- Closes the top of a small drone's body and its four wire-carrying arms, and holds a light dome.
- Datum: ball's centre, z up; mm.
- Body: open top at z -13.6, 44 square outside, 41.8 inside; arms on the diagonals, 6.4 wide outside, 4.2 inside.
- Propeller hubs Ø19.8 at radius 54.9 on the diagonals; blades sweep down to z -10.8.
- Dome: stands on z -11.9, inner radius 16.5. Two tabs 8 wide on the 45° diagonal go down to z -14.9, outer face at radius 16.6, barbs to 17.3 catching at z -13.75.
- Light and a wire aerial at (0, -13) pass up into the dome.
- Four 1.6 thread-forming screws from below at (±18.6, ±7.5), tips at z -13.4; the body's columns stop at z -17.6. The same screws hang a 60 g battery and its holder, in 1.5 m falls too.
- Dry, 0 to 45 °C, 30,000 a year.

The body's top and the dome's seat leave 1.7 mm for the lid, and the dome's barbs catch 0.15 mm below it. ABS moulds flat at that thickness and costs little. The hardest load is the battery's pull on the screws in a fall, which is still to be tested.

The arms' lids end at radius 44.3, which leaves 0.7 mm to the propeller hubs. The blades clear the top by about 1.1 mm.

Four columns, 3.8 mm across, reach down to meet the body's. Their 1.3 mm pilots take 4.2 mm of each screw, its point included, and stop 0.9 mm below the top face, so no hole shows.

Lips 1.2 mm deep locate the lid in the tub and in each arm, with 0.1 mm of play a side. The light's hole has a radius of 15.4 mm, notched to 16.7 mm for the two tabs; a small chamfer leads their barbs in. The mould parts at the underside and needs no slide.

The model, in FreeCAD:

```python
"""Cover."""

import math

import FreeCAD as App
import Part
from FreeCAD import Vector

DRAFT = 1
WALL = 1.1
PILOT_D = 1.3
DECK_Z = -13.6  # the body's open top, on which the cover lies
COVER_Z = -11.9
BODY_W = 44
ROTOR_R = 54.9
ROTOR_AZ = [45, 135, 225, 315]
ARM_W = 6.4
LID_END = ROTOR_R - 10.6  # the cover ends short of the propellers' drums
COVER_SCREWS = [(x, y) for x in (-18.6, 18.6) for y in (-7.5, 7.5)]
COLUMN_D, COLUMN_Z = 3.8, -17.6
LIP_L, LIP_T, LIP_H = 9, 1, 1.2
DOME_HOLE_R, NOTCH_R = 15.4, 16.7
TAB_W = 8
PLAY = 0.2


def block(length, width, height, x, y, z, azimuth=0):
    """A box centred on x, y with its underside at z, then turned about the Z axis."""
    box = Part.makeBox(length, width, height, Vector(x - length / 2, y - width / 2, z))
    box.rotate(Vector(0, 0, 0), Vector(0, 0, 1), azimuth)
    return box


thickness = COVER_Z - DECK_Z
cover = block(BODY_W, BODY_W, thickness, 0, 0, DECK_Z)
arms = [block(2 * LID_END, ARM_W, thickness, 0, 0, DECK_Z, azimuth) for azimuth in ROTOR_AZ[:2]]
cover = cover.multiFuse(arms).removeSplitter()
cover = cover.makeFillet(0.4, [e for e in cover.Edges if e.CenterOfMass.z > COVER_Z - 1e-3])

# the light's hole, notched for the dome's tabs
half = TAB_W / 2 + PLAY
notch_x = math.sqrt(NOTCH_R**2 - half**2)
dome_x = math.sqrt(DOME_HOLE_R**2 - half**2)
p1 = Vector(notch_x, -half, DECK_Z)
p2 = Vector(notch_x, half, DECK_Z)
p3 = Vector(dome_x, half, DECK_Z)
p4 = Vector(-dome_x, half, DECK_Z)
p5 = Vector(-notch_x, half, DECK_Z)
p6 = Vector(-notch_x, -half, DECK_Z)
p7 = Vector(-dome_x, -half, DECK_Z)
p8 = Vector(dome_x, -half, DECK_Z)
outline = [
    Part.Arc(p1, Vector(NOTCH_R, 0, DECK_Z), p2),
    Part.LineSegment(p2, p3),
    Part.Arc(p3, Vector(0, DOME_HOLE_R, DECK_Z), p4),
    Part.LineSegment(p4, p5),
    Part.Arc(p5, Vector(-NOTCH_R, 0, DECK_Z), p6),
    Part.LineSegment(p6, p7),
    Part.Arc(p7, Vector(0, -DOME_HOLE_R, DECK_Z), p8),
    Part.LineSegment(p8, p1),
]
hole = Part.Face(Part.Wire([c.toShape() for c in outline])).extrude(Vector(0, 0, thickness))
hole.rotate(Vector(0, 0, 0), Vector(0, 0, 1), ROTOR_AZ[0])
cover = cover.cut(hole)
notch_edges = [
    e
    for e in cover.Edges
    if e.CenterOfMass.z > COVER_Z - 1e-3
    and isinstance(e.Curve, Part.Circle)
    and abs(e.Curve.Radius - NOTCH_R) < 1e-6
]
cover = cover.makeChamfer(0.3, notch_edges)

# lips that locate it in the tub and in the arms
lip_y = (BODY_W - 2 * WALL - LIP_T - PLAY) / 2
lips = [
    block(LIP_L, LIP_T, LIP_H, x, y, DECK_Z - LIP_H)
    for x in (-LIP_L, LIP_L)
    for y in (-lip_y, lip_y)
]
lips += [
    block(LIP_T, ARM_W - 2 * WALL - PLAY, LIP_H, LID_END - 5, 0, DECK_Z - LIP_H, azimuth)
    for azimuth in ROTOR_AZ
]
cover = cover.multiFuse(lips).removeSplitter()
cover = cover.makeChamfer(0.3, [e for e in cover.Edges if e.CenterOfMass.z < DECK_Z - LIP_H + 1e-3])

column_h = DECK_Z - COLUMN_Z
column_end_r = COLUMN_D / 2 - column_h * math.tan(math.radians(DRAFT))
columns = [
    Part.makeCone(column_end_r, COLUMN_D / 2, column_h, Vector(x, y, COLUMN_Z))
    for x, y in COVER_SCREWS
]
cover = cover.multiFuse(columns).removeSplitter()

pilot_depth = COVER_Z - COLUMN_Z - 0.9
for x, y in COVER_SCREWS:
    sink = Part.makeCone(PILOT_D / 2 + 0.3, PILOT_D / 2, 0.3, Vector(x, y, COLUMN_Z))
    pilot = Part.makeCylinder(PILOT_D / 2, pilot_depth - 0.3, Vector(x, y, COLUMN_Z + 0.3))
    cover = cover.cut(sink.fuse(pilot))

result = cover
Part.show(result)
```
